Rain and wheel spray must not pass between a rover's aluminium tray and the formed plastic floor pan standing on it. The tray is a cross: from its centre, a tunnel ±115 by ±384 mm and wings ±286 by ±132 mm. The pan's flange follows that outline, reaches 20 mm inward, and is rounded by 8 mm at its outer edge. Twenty-two spacers, 6 mm across and 4 mm high, stand on the tray in 8 mm holes through the 3 mm pan; washers clamped on top of them hold the pan down to a gap of 1 mm. They are no more than 142 mm from one to the next; in one quarter they stand at (240, 118), (272, 42), (101, 145), (101, 262) and (101, 362) mm, with one more at (0, 370) at each end. Temperatures run from -10 to 45 °C, and 60 are needed a year.

The pan is thin and held only at its spacers, so the seal must be soft or it will lift the flange between them. I use closed-cell foam, 1.5 mm thick, which the 1 mm gap squeezes by a third.

It is cut in one piece, 560 x 756 mm, so there are no joints to leak at the cross's twelve corners. A laser cuts it straight from the drawing, which suits 60 a year better than paying for a die.

The band is 14 mm wide. Its inner edge follows the flange's. Its outer edge stops 6 mm inside the tray's outline, about where the pan's rounded edge begins to lift away. Holes of 6.2 mm slip over the spacers and leave foam all round each one, so water can't reach the studs inside.

The model, in FreeCAD:

```python
"""Floor gasket."""

import math
import FreeCAD as App
import Part
from FreeCAD import Vector

CORNERS = {"front left": (1, -1), "front right": (-1, -1), "rear left": (1, 1), "rear right": (-1, 1)}  # signs of x and y
GASKET_T = 1.5
SLEEVE = (6, 4.2, 4)
TUNNEL_X, TUNNEL_Y, WING_X, WING_Y = 115, 384, 286, 132
WING_STUDS = [(sx * 272, sy * 42) for sx, sy in CORNERS.values()]  # at the ends of the wings
FLOOR_STUDS = [(sx * x, sy * y) for sx, sy in CORNERS.values() for x, y in ((240, 118), (101, 145), (101, 262), (101, 362))] + [(0, way * 370) for way in (-1, 1)] + WING_STUDS
PAN_R = 8
FLOOR_W = 20
FLOOR_R = 8


def both_sides(half):
    """A closed outline from its right half."""
    return half + [(-x, y) for x, y in reversed(half) if x]


def footprint(inset=0):
    """The cross that the tray and the floor pan make between the wheel wells."""
    half = [(TUNNEL_X, -TUNNEL_Y), (TUNNEL_X, -WING_Y), (WING_X, -WING_Y), (WING_X, WING_Y), (TUNNEL_X, WING_Y), (TUNNEL_X, TUNNEL_Y)]
    points = [Vector(x, y, 0) for x, y in both_sides([(x - inset, y - math.copysign(inset, y)) for x, y in half])]
    return Part.Face(Part.makePolygon(points + points[:1]))


def floor_opening():
    opening = footprint(FLOOR_W).extrude(Vector(0, 0, GASKET_T))
    upright = [e for e in opening.Edges if e.BoundBox.ZLength > GASKET_T / 2]
    return opening.makeFillet(FLOOR_R, upright)


gasket = footprint(PAN_R - 2).extrude(Vector(0, 0, GASKET_T))
gasket = gasket.cut(floor_opening())
holes = [Part.makeCylinder(SLEEVE[0] / 2 + 0.1, GASKET_T, Vector(x, y, 0)) for x, y in FLOOR_STUDS]
gasket = gasket.cut(holes)

result = gasket
Part.show(result)
```
